Background: a double-acting air cylinder, 63 mm bore, up to 10 bar, 5,000 a year. The piston drives a rod and runs between two cushion rings.

Requirements:

- The cushions' faces, 42 to 54 mm in diameter, are 24.6 mm apart. The stroke is 15 mm.
- Behind the rear cushion a pocket 42 mm wide reaches 12.7 mm further back. The front has no such room.
- Carry a seal 63 x 53 x 3 mm, a split guide band 60 mm inside, 62.9 outside and 3.1 wide, and a split magnet ring 59.6 x 52 x 2 mm.
- Take the 15.97 mm rod on the axis. Its O-ring groove lies 1.4 to 3.4 mm from the rod's end and needs a 16 mm bore round it.
- The rod is held by an M8 x 20 screw, head 13 x 8 mm, tightened to 15 kN, with 12 mm in the rod.
- Pass 6.65 kN to the rod in both directions at the stops.

The cushions and stroke leave 24.6 − 15 = 9.6 mm for the rim. A 5 mm rod socket in it would leave only 4.6 mm under the screw's head, while the screw needs 8 mm of grip to put 12 mm into the rod. A 38 mm hub therefore reaches 9.5 mm back, into the rear pocket. The screw's head is sunk 6.1 mm and stands 1.9 mm out, still 1.3 mm from the pocket's floor at rest, and 0.6 mm when the cushion gives 0.7 mm under the hardest knock.

Everything is round, so the piston is turned from 6061-T6 bar, with rim, grooves and rod socket cut in one chucking for concentricity.

The rim is 62.6 mm, 0.2 mm off the bore all round, so the band, not the metal, does the guiding. The magnet's groove is cut into the floor of the band's groove: the two share 3.3 mm of length, and the band traps the magnet. The seal has its own 3.3 mm groove, with 1 mm lands between and outside.

CAD program (OpenSCAD, mm):

```openscad
// Piston. The rim's rear face is z = 0.

$fn = 192;

BORE = 63;
STROKE = 15;
COVER_T = 15;
BARREL_L = 34;
BODY_L = 2 * COVER_T + BARREL_L;
EDGE = 0.3;  // chamfer at the mouth of a hole
LEAD_ANGLE = 30;  // lead-in for seals
LEAD_SLOPE = tan(LEAD_ANGLE);
SPIGOT_L = 3.7;  // how far each end cover reaches into the barrel
SPIGOT_END = COVER_T + SPIGOT_L;
CUSHION_SEAT_DEPTH = 2;
ROD_D = 16;
CUSHION_T = 3;  // stands 1 proud, and gives 0.7 under the hardest knock
CUSHION_SEAT = SPIGOT_END - CUSHION_SEAT_DEPTH;
PISTON_REST = CUSHION_SEAT + CUSHION_T;  // from either end of the body
PISTON_D = 62.6;
PISTON_T = BODY_L - 2 * PISTON_REST - STROKE;
PISTON_LAND = 1;
HUB_D = 38;
HUB_L = 9.5;
SEAL_GROOVE_D = 53;
SEAL_GROOVE_W = 3.3;
BAND_GROOVE_D = 60;
BAND_GROOVE_W = PISTON_T - 3 * PISTON_LAND - SEAL_GROOVE_W;
MAGNET_GROOVE_D = 52;
MAGNET_GROOVE_W = 2.2;
SEAL_Z = PISTON_LAND + SEAL_GROOVE_W / 2;
BAND_Z = PISTON_T - PISTON_LAND - BAND_GROOVE_W / 2;
PISTON_GROOVES = [
    [BAND_Z, BAND_GROOVE_D, BAND_GROOVE_W],        // band
    [BAND_Z, MAGNET_GROOVE_D, MAGNET_GROOVE_W],    // magnet
    [SEAL_Z, SEAL_GROOVE_D, SEAL_GROOVE_W],        // seal
];
ROD_SOCKET_DEPTH = 5;
ROD_SOCKET_LEAD = 0.6;
PISTON_WEB = 8;  // under the screw's head: a grip of one diameter
PISTON_SCREW_SEAT_D = 14;
PISTON_SCREW_HOLE_D = 8.5;
PISTON_SCREW_SEAT = PISTON_T - ROD_SOCKET_DEPTH - PISTON_WEB;

eps = 0.01;

// Half-section of a flat-bottomed seat with a chamfered mouth, from y = 0 downward.
module recess(d, depth, edge, slope = 1) {
    polygon([
        [-eps, eps],
        [d / 2 + edge * slope, eps],
        [d / 2 + edge * slope, 0],
        [d / 2, -edge],
        [d / 2, -depth],
        [-eps, -depth],
    ]);
}

// Half-section of the hub and rim, with their outer edges chamfered.
module blank() {
    r = PISTON_D / 2;
    polygon([
        [0, -HUB_L],
        [HUB_D / 2 - EDGE, -HUB_L],
        [HUB_D / 2, -HUB_L + EDGE],
        [HUB_D / 2, 0],
        [r - EDGE, 0],
        [r, EDGE],
        [r, PISTON_T - EDGE],
        [r - EDGE, PISTON_T],
        [0, PISTON_T],
    ]);
}

module piston() {
    rotate_extrude()
        difference() {
            blank();

            for (g = PISTON_GROOVES)
                translate([g[1] / 2, g[0] - g[2] / 2])
                    square([(BORE - g[1]) / 2, g[2]]);

            // rod socket
            translate([0, PISTON_T])
                recess(ROD_D, ROD_SOCKET_DEPTH, ROD_SOCKET_LEAD, LEAD_SLOPE);

            // screw seat and hole
            translate([0, -HUB_L])
                mirror([0, 1])
                    recess(PISTON_SCREW_SEAT_D, HUB_L + PISTON_SCREW_SEAT, EDGE);
            translate([-eps, -HUB_L - eps])
                square([PISTON_SCREW_HOLE_D / 2 + eps, HUB_L + PISTON_T + 2 * eps]);
        }
}

piston();
```
